A robot wrist is stopped by a pin that rises beside the motor shaft. We need the piece on the shaft that the pin catches.

- Shaft: 17 mm, up to 3,030 rpm. The piece is clamped between two linings of 17 × 24 mm and slips on them at 0.31 N m.
- Space between the linings: 2 mm.
- Pin: 7.9 mm in diameter, centre 23.5 mm from the shaft's axis. It should overlap the piece by about 2 mm radially.
- Lowered, the pin leaves a 3 mm stem at the same centre, which the piece must pass freely.
- From standstill, the shaft may turn no more than 90° before it is caught.
- At full speed the pin needs an open path for at least 3 ms to rise.
- It must survive the blow of its own spin, at every emergency stop.
- 12,000 a year.

Four arms catch the pin within a quarter turn. At 3,030 rpm a quarter turn lasts 4.95 ms. Arm tips 3 mm wide leave the pin about 3.5 ms of open path.

The arms end 21.6 mm from the axis: 2 mm of overlap with the pin, and 0.4 mm clear of its stem. The hub is 24 mm across, so both linings bear fully, and the 17.2 mm bore lets it slip on the shaft.

The clutch limits the torque from the shaft, but not the star's own spin. That is roughly 0.07 J (½ × 1.46e-6 kg m² × 317² per s²), and an arm takes it as a blow. So each arm widens by 20° a side to about 10 mm at the hub, and runs into it with 8 mm radii.

It is flat and 2 mm thick, so it is blanked from C45 in a compound die, then hardened against the pin's blows.

CAD program (CadQuery, mm):

```python
"""Small brake star."""

import math
import cadquery as cq


class SMALL:
    name = "Small"
    bearing = (17, 26, 5)  # 6803
    brake_spring = (17.2, 24, 0.2, 2.1)  # wave spring: bore, outside, sheet, height
    star_r, arm_tip, arm_fillet = 21.7, 3, 8  # brake star


STAR_T, STAR_ARMS = 2, 4
ARM_FLANK, STAR_PLAY = 20, 0.1  # each side of a star's arm, which widens toward the hub; the star's play on the shaft
s = SMALL
s.shaft_r = s.bearing[0] / 2
s.friction_r = s.brake_spring[1] / 2


def star(s):
    """A hub as wide as the linings, and tapered arms that run into it without a notch."""
    length = s.star_r - STAR_PLAY - s.shaft_r
    root = s.arm_tip + 2 * length * math.tan(math.radians(ARM_FLANK))
    tip_r = s.shaft_r + length
    arm = (
        cq.Workplane("XY")
        .polyline([
            (s.shaft_r, -root / 2),
            (tip_r, -s.arm_tip / 2),
            (tip_r, s.arm_tip / 2),
            (s.shaft_r, root / 2),
        ])
        .close()
        .extrude(STAR_T)
        .edges("|Z and >X")
        .fillet(STAR_T / 2)
    )
    body = cq.Workplane("XY").circle(s.friction_r).extrude(STAR_T)
    for k in range(STAR_ARMS):
        body = body.union(arm.rotate((0, 0, 0), (0, 0, 1), k * 360 / STAR_ARMS))
    return (
        body.edges("|Z")
        .filter(lambda e: math.isclose(math.hypot(e.Center().x, e.Center().y), s.friction_r, abs_tol=1e-4))
        .fillet(s.arm_fillet)
        .rotate((0, 0, 0), (0, 0, 1), 180 / STAR_ARMS)
    )


result = star(s).faces(">Z").workplane(origin=(0, 0, STAR_T)).hole(2 * (s.shaft_r + STAR_PLAY))
```
